A robot's elbow housing has a rear opening 104 mm wide and 82 mm high, through which a servo motor and a loop of leads stick out, and both need a cover that keeps spatter and dust away and survives knocks. From the opening's centre, across (to the left as one faces it) and up, the housing offers M4 threads 8 mm deep at (-62, ±37) and (51, ±43), in a milled face that runs from about -74 to 63 across and from -50 to 62 up, with well-rounded upper corners; the motor's axis is at (18, -7), its 60 mm square body, whose corners are notched 10 mm each way, ends 31 mm behind the face and its 54 mm round encoder 55 mm behind, its plugs rise 39 mm above its axis, and the leads, near -30 across, reach about 56 mm. Output is 300 a year, painted with the arm.

The cover is a deep, closed hood with a flange. At 300 a year a sand casting in A356 gives that in one piece, with one simple pattern and a core that draws straight out.

The hood stands 63 mm from the face with a wall of 4 mm, and up to 5.5 mm in the side that leans most. Its inside is 59 mm deep, which leaves 4 mm behind the encoder and about 3 mm behind the leads. All sides lean inward, by at least 2 mm over the hood's length, so pattern and core both draw.

The flange is 125 × 98 mm. Two screws sit close to the hood's corners, so those corners have a 24 mm radius at the root. An 8 mm cutter then passes beside the hood with about 1 mm to spare and faces each screw seat, leaving 6 mm of metal under the head.

Only the joint face, the seats and the four holes are machined.

The model, in build123d:

```python
"""Elbow cover. X points into the housing, whose milled face is x = 5; Y runs across, to the left as seen from behind, and Z up. The opening's centre is at y = 30, z = 121."""

import math
from functools import cache
from typing import NamedTuple
from build123d import *

X = Vector(1, 0, 0)
Y = Vector(0, 1, 0)
O = Vector(0, 0, 0)
CUT = Mode.SUBTRACT
DRAFT = 1.25
STOCK = 3  # on machined faces of castings
PITCH = {3: 0.5, 4: 0.7, 5: 0.8, 6: 1, 8: 1.25, 10: 1.5, 14: 2, 16: 2, 32: 1.5}
TAP_DRILL = {3: 2.5, 4: 3.3, 5: 4.2, 6: 5, 8: 6.8, 10: 8.5, 14: 12, 16: 14, 32: 30.5}
CLEAR = {3: 3.4, 4: 4.5, 5: 5.5, 6: 6.6, 8: 9, 10: 11, 14: 15.5, 16: 18}
SINK = {3: 6, 4: 8, 5: 10, 6: 11, 8: 15, 10: 26, 14: 37}  # M10 and M14 with their washers


def square_to(way, at=O):
    """The plane through at that faces way."""
    across = Y if abs(way.X) > 0.9 else X
    return Plane(at, x_dir=across - way * across.dot(way), z_dir=way)


def outline(points, plane=Plane.XY):
    """A sketch through corners (u, v), or (u, v, radius) where they are rounded."""
    face = Face(Wire.make_polygon([p[:2] for p in points]))
    for radius in sorted({p[2] for p in points if len(p) > 2}):
        spots = [Vector(p[:2]) for p in points if p[2:] == (radius,)]
        face = face.fillet_2d(radius, [v for v in face.vertices() if any((Vector(v) - s).length < 1e-6 for s in spots)])
    return plane * (face if face.normal_at().Z > 0 else -face)


def oblong(u0, u1, v0, v1, radius=0, plane=Plane.XY):
    return outline([(*p, radius) if radius else p for p in ((u0, v0), (u1, v0), (u1, v1), (u0, v1))], plane)


def disc(d, plane=Plane.XY, at=(0, 0)):
    return plane * Pos(*at) * Face(Wire.make_circle(d / 2))


def steps(*rings):
    """Profile corners for (diameter, from, to) rings, one after the other."""
    return [p for d, a, b in rings for p in ((d / 2, a), (d / 2, b))]


def both(size, middle=0):
    return middle - size, middle + size


class Holes(NamedTuple):
    """Equal holes. way points out of the metal; thread is the tapped length; sink is the diameter and depth of a counterbore for the screw's head."""
    way: Vector
    at: list
    d: float
    depth: float
    blind: bool = False
    thread: float = 0
    sink: tuple = ()
    reamed: bool = False
    point: float = 140  # of the drill

    def profile(self):
        core = TAP_DRILL[self.d] if self.thread and self.blind else self.d
        rings = [(self.sink[0], STOCK, -self.sink[1])] if self.sink else []
        top = rings[0][2] if rings else 0.2
        rings += [(self.d, top, -self.thread), (core, -self.thread, -self.depth)] if core < self.d else [(self.d, top, -self.depth)]
        return [(0, rings[0][1]), *steps(*rings), (0, -self.depth - self.blind * core / 2 / math.tan(math.radians(self.point / 2)))]

    def cutters(self):
        one = Solid.revolve(outline(self.profile(), Plane.XZ), 360, Axis.Z)
        return [square_to(self.way, p) * one for p in self.at]

    def moved(self, by):
        return self._replace(at=[p + by for p in self.at])

    def heads(self):
        """Where the heads of their screws bear."""
        return [Location(square_to(self.way, p - self.way * (self.sink[1] if self.sink else 0))) for p in self.at]

    def threads(self):
        return [{"male": False, "d": self.d, "pitch": PITCH[self.d], "from": list(p), "to": list(p - self.way * self.thread)} for p in self.at]


def clear(way, at, size, depth, sink=0):
    return Holes(way, at, CLEAR[size], depth, sink=(SINK[size], sink) if sink else ())


class Flat(NamedTuple):
    """A milled face about at: size is (d,) or (u, v); rise is the stock on it."""
    way: Vector
    at: Vector
    size: tuple
    rise: float = STOCK + 3

    def outline(self, radius=0):
        plane = square_to(self.way, self.at)
        return disc(self.size[0], plane) if len(self.size) == 1 else oblong(*both(self.size[0] / 2), *both(self.size[1] / 2), radius, plane)

    def cutters(self):
        return [Solid.extrude(self.outline(), self.way * self.rise)]


def machine(*features):
    """Cuts flats, seats and holes from the piece that is being built."""
    for feature in features:
        add(feature.cutters(), mode=CUT)


ELBOW_BACK = 5
CAP_FLANGE, CAP_MOUTH, CAP_END = (-38, 87, 72, 170), (-26, 86, 76, 166), (-14, 84, 78, 162)  # the rear cover
CAP_L, CAP_T, CAP_WALL = 63, 6, 4
CAP_BOLTS = clear(-X, [Vector(ELBOW_BACK - CAP_L, y, z) for y, z in ((-32, 84), (-32, 158), (81, 78), (81, 164))], 4, CAP_L, CAP_L - CAP_T)
CAP_FACE = Flat(X, Vector(ELBOW_BACK, 25, 121), (140, 110))


def behind_elbow(depth):
    return Plane.YZ.offset(ELBOW_BACK - depth)


@cache
def elbow_cover_skin():
    with BuildPart() as skin:
        loft([oblong(*CAP_MOUTH, 24, behind_elbow(CAP_T - 1)), oblong(*CAP_END, 22, behind_elbow(CAP_L))], ruled=True)
        fillet(skin.edges().group_by(Axis.X)[0], 5)
        extrude(-oblong(*CAP_FLANGE, 7, behind_elbow(-STOCK)), CAP_T + STOCK + 1.5, taper=DRAFT)
    return skin.part


@cache
def elbow_cover_room():
    inset = lambda sides: [v + CAP_WALL * way for v, way in zip(sides, (1, -1, 1, -1))]
    mouth = oblong(*inset(CAP_MOUTH), 24 - CAP_WALL, behind_elbow(-STOCK))
    with BuildPart() as room:
        loft([mouth, oblong(*inset(CAP_END), 22 - CAP_WALL, behind_elbow(CAP_L - CAP_WALL))], ruled=True)
        fillet(room.edges().group_by(Axis.X)[0], 2)
        extrude(mouth, 30, taper=5)
    return room.part


with BuildPart() as cover:
    add(elbow_cover_skin())
    add(elbow_cover_room(), mode=CUT)
    machine(CAP_FACE, CAP_BOLTS)

result = cover.part
```
